Side brush of a robot vacuum cleaner: design the piece that holds its bristles and fits the drive. Heights are in mm above the floor.

- Spindle: steel, upright, ending in a hexagon head 6 across flats, from 6.8 to 10.8. The shank above it is 4 in diameter.
- A felt ring, 10.4 across, needs a flat face at 12 to rub on. The robot's belly is at 13.6.
- Three straight nylon tufts, 58 long, 4.8 wide and 2.4 thick at the root. 50 must stay free, sweep a radius of 70 and press on the floor.
- 170 rpm, 0.05 N m at a jam.
- The customer changes it by hand, without tools. It meets door strips, cables and chair legs.
- 200,000 a year.

A hand change without tools calls for a snap, and chair legs call for something that gives. TPU does both, and it is injection moulded round the tufts' roots. That alone doesn't hold them: the melt hardly runs in between bristles 0.2 mm thick, so it grips only a tuft's outer ones, and a cable could pull out the rest. Before a tuft goes into the mould, its root end must be melted into one solid bead, up to 0.3 mm proud all round, which ties the bristles together and anchors them in the TPU.

The head goes into a hexagon socket, 0.1 mm tight. Above it a lip 1.2 mm thick, with a 5.4 mm hole, clicks behind the head. A ring-shaped trench round this neck leaves it free to stretch as the 6 mm head passes. The neck's top is the felt's face at 12 mm.

Three short arms end at a radius of 20 mm, so 50 mm of free bristle sweeps 70 mm, and 8 mm is buried. The tufts dip by 20°. From 7.6 mm up their middle would end 50 × sin 20° − 7.6 = 9.5 mm under the floor, which is what presses them flat.

The underside is rounded and 3 mm above the floor, to ride over strips.

The part in CadQuery (millimetres):

```python
"""Brush hub."""

import math
import cadquery as cq

HEX = 6
HEX_L = 4
HUB_R = 11
ARM_TIP_R = 20
HUB_Z, HEX_Z, TUFT_Z = (3, 13), 6.8, 7.6
TUFT_DIP, TUFT_T, TUFT_ROOT = 20, 2.4, 8
LIP_D, LIP_T = 5.4, 1.2  # the hub's lip, which clicks behind the spindle's head

(z0, z1), lip = HUB_Z, HEX_Z + HEX_L

# The round body
profile = (
    cq.Sketch()
    .polygon([(0, z0), (6, z0 + 0.5), (HUB_R, z0 + 3), (HUB_R - 0.1, z1), (0, z1), (0, z0)])
    .vertices(cq.selectors.NearestToPointSelector((6, z0 + 0.5, 0)))
    .fillet(14)
    .reset()
    .vertices(">X")
    .fillet(2.5)
    .reset()
)
hub = cq.Workplane("XZ").placeSketch(profile).revolve(360, (0, 0, 0), (0, 1, 0))

# Three arms, drafted up and down from the tufts' height
arm = (
    cq.Sketch()
    .polygon([(6, -5.8), (ARM_TIP_R, -3.9), (ARM_TIP_R, 3.9), (6, 5.8), (6, -5.8)])
    .vertices(">X")
    .fillet(0.8)
    .reset()
)
back = (
    cq.Workplane("XZ")
    .polyline([(0, z0), (ARM_TIP_R + 1, z0), (ARM_TIP_R + 1, TUFT_Z + 2.3), (HUB_R + 1, z1 - 0.2), (0, z1 - 0.2)])
    .close()
    .extrude(HUB_R, both=True)
)
arm_plane = cq.Workplane("XY", origin=(0, 0, TUFT_Z))
upper = arm_plane.placeSketch(arm).extrude(z1 - TUFT_Z, taper=8).intersect(back)
lower = arm_plane.placeSketch(arm).extrude(-2.8, taper=12)
for k in range(3):
    hub = hub.union(upper.rotate((0, 0, 0), (0, 0, 1), 120 * k))
for k in range(3):
    hub = hub.union(lower.rotate((0, 0, 0), (0, 0, 1), 120 * k))

# The groove round the socket
lean = (z1 - z0 - 4) * math.tan(math.radians(2))
groove = (
    cq.Workplane("XZ")
    .polyline([(5.8, z1), (HUB_R - 2.2, z1), (HUB_R - 2.2 - lean, z0 + 4), (5.8 + lean, z0 + 4)])
    .close()
    .revolve(360, (0, 0, 0), (0, 1, 0))
)
hub = hub.cut(groove)
hub = hub.cut(cq.Workplane("XY", origin=(0, 0, lip + LIP_T)).circle(13 / 2).extrude(z1 - lip - LIP_T))

# grips the spindle's hexagon
socket = (
    cq.Workplane("XY", origin=(0, 0, HEX_Z - 0.5))
    .polygon(6, (HEX - 0.1) / math.cos(math.radians(30)))
    .extrude(HEX_L + 0.5)
)
hub = hub.cut(socket)

# The lip's round seat, entered over a chamfer
lead, top = 0.5, lip + LIP_T
bore = (
    cq.Workplane("XZ")
    .polyline([(0, top + 0.01), (LIP_D / 2 + lead, top + 0.01), (LIP_D / 2, top - lead), (LIP_D / 2, lip - 1), (0, lip - 1)])
    .close()
    .revolve(360, (0, 0, 0), (0, 1, 0))
)
hub = hub.cut(bore)

# Slots for the roots of the brush tufts
root = 2.4
slot = (
    cq.Workplane("XY")
    .box(TUFT_ROOT + 2, 2 * root, TUFT_T, centered=(False, True, True))
    .translate((-TUFT_ROOT, 0, 0))
    .rotate((0, 0, 0), (0, 1, 0), TUFT_DIP)
    .translate((ARM_TIP_R, 0, TUFT_Z))
)
for k in range(3):
    hub = hub.cut(slot.rotate((0, 0, 0), (0, 0, 1), 120 * k))

result = hub
```
